- Job: keep heat in at the back wall of an incubator chamber, with the air inside the wall at up to 60 °C and 20 °C outside. Loss through the blanket: 40 W at most.
- Wall, seen from inside the chamber: 473.4 mm wide, from z = 177 to 672; x from its centreline.
- A bare heating element at up to 320 °C runs 12 mm inside the wall.
- Keep clear of:
  - a fan motor, 60 mm square, centred at x = 0, z = 583, with a plug reaching 36 mm below its centre;
  - two heater terminals at x = ±30, z = 300, with 21 mm nuts, and an earth stud between them;
  - a cable grommet, 17 mm across, at x = −200, z = 655.
- The chamber's sides are lined from the same stock, in a gap of 12.8 mm.
- 400 a year.

The element close behind the wall rules out plastic foam, so this is glass-fibre felt, cut on a steel-rule die.

The side gap of 12.8 mm sets the stock at 12 mm, and one thickness then serves all three walls. Over about 0.22 m² the loss is 0.04 / 0.012 × 0.22 × 40 = 29 W, inside the 40 W.

The outline is the wall's full width, and runs from z = 180 to 670. It stops 2 to 3 mm short of the wall's ends, so the felt doesn't ride up on the bends.

- The motor gets an 80 mm square window: 10 mm of air round its body and 4 mm below its plug.
- One window of 110 × 50 mm serves both heater terminals and the earth stud, with room for a spanner.
- The grommet gets a 24 mm slot that is open at the top and leaves 3.5 mm on either side of it.

The part in build123d (millimetres):

```python
"""Back blanket."""

from build123d import *

BLANKET = 12
LINER_T = 1
LINER_X = 236.7
DECK_Z = 177
ROOF_Z = 672
FLOOR_Z = DECK_Z + LINER_T
AIR_Z = 583
HEATER_X = 30
HEATER_Z = 300
LEAD_X = -200

with BuildPart() as blanket:
    with BuildSketch(Plane.XZ):
        Polygon((-LINER_X, FLOOR_Z + 2), (LINER_X, FLOOR_Z + 2), (LINER_X, ROOF_Z - 2), (-LINER_X, ROOF_Z - 2), align=None)
        with Locations((0, AIR_Z)):
            Rectangle(80, 80, mode=Mode.SUBTRACT)
        with Locations((0, HEATER_Z)):
            Rectangle(2 * HEATER_X + 50, 50, mode=Mode.SUBTRACT)
        with Locations((LEAD_X, ROOF_Z)):
            Rectangle(24, 60, mode=Mode.SUBTRACT)
    extrude(amount=-BLANKET)

result = blanket.part
```
